The top plate of a teaching robot carries accessories and lets students watch the electronics beneath; 120 a year. In mm from its centre, x forward, it lies in an octagonal opening of 379.2 x 249.2 with corners cut 38.5, and is held by M4 screws in 6 mm sleeves, 5.5 long, at (±150, ±95.5). Two supports run beneath it at y ±48 to ±64, open between x 39 and 73 on each side of the middle but for their upright webs, which run on there at y ±48 to ±50, 4 mm below the plate. Accessories use 4 mm holes at 19.6 pitch, some are turned to an angle, and their plugged leads come up through the plate. A supply inlet at (-156.8, 0) needs a 22 mm hole and M3 screws at 10.7 each way in two opposite corners. 50 N on the middle may bend it 1 mm.

Students must see through it, so it is smoked acrylic, 5 mm thick. It is flat, and one laser program cuts the outline and every hole. The outline leaves 0.7 mm to the opening.

Between the supports it spans 96 mm. A 100 mm strip through the centre holes keeps 62 mm of material, and 50 N bends it 0.5 mm with a stress of 1,200 / 258 = 4.65 MPa.

The 4 mm grid leaves out the row at y 58.8, where the supports lie. Curved slots at 22 and 38 mm radius and four diagonal ones let accessories be turned. The diagonals cross the supports where these are open but for the webs; over a web, an accessory's screw and nut may reach no more than 4 mm below the plate. Leads come up through a 22 mm hole in the centre and five of 18 mm.

The screw holes are 6.4 mm, for the sleeves. The screws then clamp on steel, and the acrylic is not squeezed until it cracks.

The part in build123d (millimetres):

```python
"""Deck."""

import math
from build123d import *

HALF_LENGTH, HALF_WIDTH, CORNER = 211, 146, 51  # the octagon of the walls
SHOULDER_IN = 20.5
DECK_T, DECK_PLAY, GRID, GRID_HOLE = 5, 1.6, 19.6, 4
PORT_D, CENTRE_PORT_D, SIDE_PORT_Y = 18, 22, 88
ARC_SLOTS, RADIAL_SLOT, SHORT_SLOT = ((22, 84), (38, 68)), (41, 96), 8  # (radius, angle); from, to; length
POST_X, POST_Y = 150, 95.5
SLEEVE_D = 6
SLEEVE_PLAY = 0.4
INLET_X = -8 * GRID
INLET_HOLE = 22
INLET_SCREW = 10.7
INLET_SCREW_HOLE = 3.6
POSTS = [(s * POST_X, t * POST_Y) for s in (-1, 1) for t in (-1, 1)]
INLET_SCREWS = [(s * INLET_SCREW, s * INLET_SCREW) for s in (-1, 1)]


def corners(inset, z):
    length, width, cut = HALF_LENGTH - inset, HALF_WIDTH - inset, CORNER - inset * (2 - math.sqrt(2))
    half = [(length, cut - width), (length, width - cut), (length - cut, width), (cut - length, width)]
    return [Vector(s * x, s * y, z) for s in (1, -1) for x, y in half]


with BuildPart() as deck:
    with BuildSketch():
        Polygon(*[(p.X, p.Y) for p in corners(SHOULDER_IN + DECK_PLAY, 0)], align=None)
        grid = {(s * i, t * j) for s in (-1, 1) for t in (-1, 1) for j, first in ((0, 1), (1, 2), (2, 3), (4, 2)) for i in range(first, 10)}
        ports, short_slots = {(-6, 0), (6, 0), (8, 0)}, {(i, j) for i in (6, 9) for j in (-1, 1)}
        on_grid = lambda spots: [(i * GRID, j * GRID) for i, j in sorted(spots)]
        side_ports = (0, -SIDE_PORT_Y), (0, SIDE_PORT_Y)
        with Locations(*on_grid(grid - ports - short_slots - {(-8, 0)})):
            Circle(GRID_HOLE / 2, mode=Mode.SUBTRACT)
        with Locations(*on_grid(short_slots)):
            SlotOverall(SHORT_SLOT, GRID_HOLE, rotation=90, mode=Mode.SUBTRACT)
        with Locations(*on_grid(ports), *side_ports):
            Circle(PORT_D / 2, mode=Mode.SUBTRACT)
        with Locations(*side_ports), GridLocations(2 * GRID, 2 * GRID, 2, 2):
            Circle(GRID_HOLE / 2, mode=Mode.SUBTRACT)
        Circle(CENTRE_PORT_D / 2, mode=Mode.SUBTRACT)
        for radius, angle in ARC_SLOTS:
            for middle in (90, 270):
                SlotArc(Edge.make_circle(radius, start_angle=middle - angle / 2, end_angle=middle + angle / 2), GRID_HOLE, mode=Mode.SUBTRACT)
        with PolarLocations(sum(RADIAL_SLOT) / 2, 4, 45):
            SlotCenterToCenter(RADIAL_SLOT[1] - RADIAL_SLOT[0], GRID_HOLE, mode=Mode.SUBTRACT)
        with Locations(*POSTS):
            Circle((SLEEVE_D + SLEEVE_PLAY) / 2, mode=Mode.SUBTRACT)
        with Locations((INLET_X, 0)):
            Circle(INLET_HOLE / 2, mode=Mode.SUBTRACT)
            with Locations(*INLET_SCREWS):
                Circle(INLET_SCREW_HOLE / 2, mode=Mode.SUBTRACT)
    extrude(amount=DECK_T)

result = deck.part
```
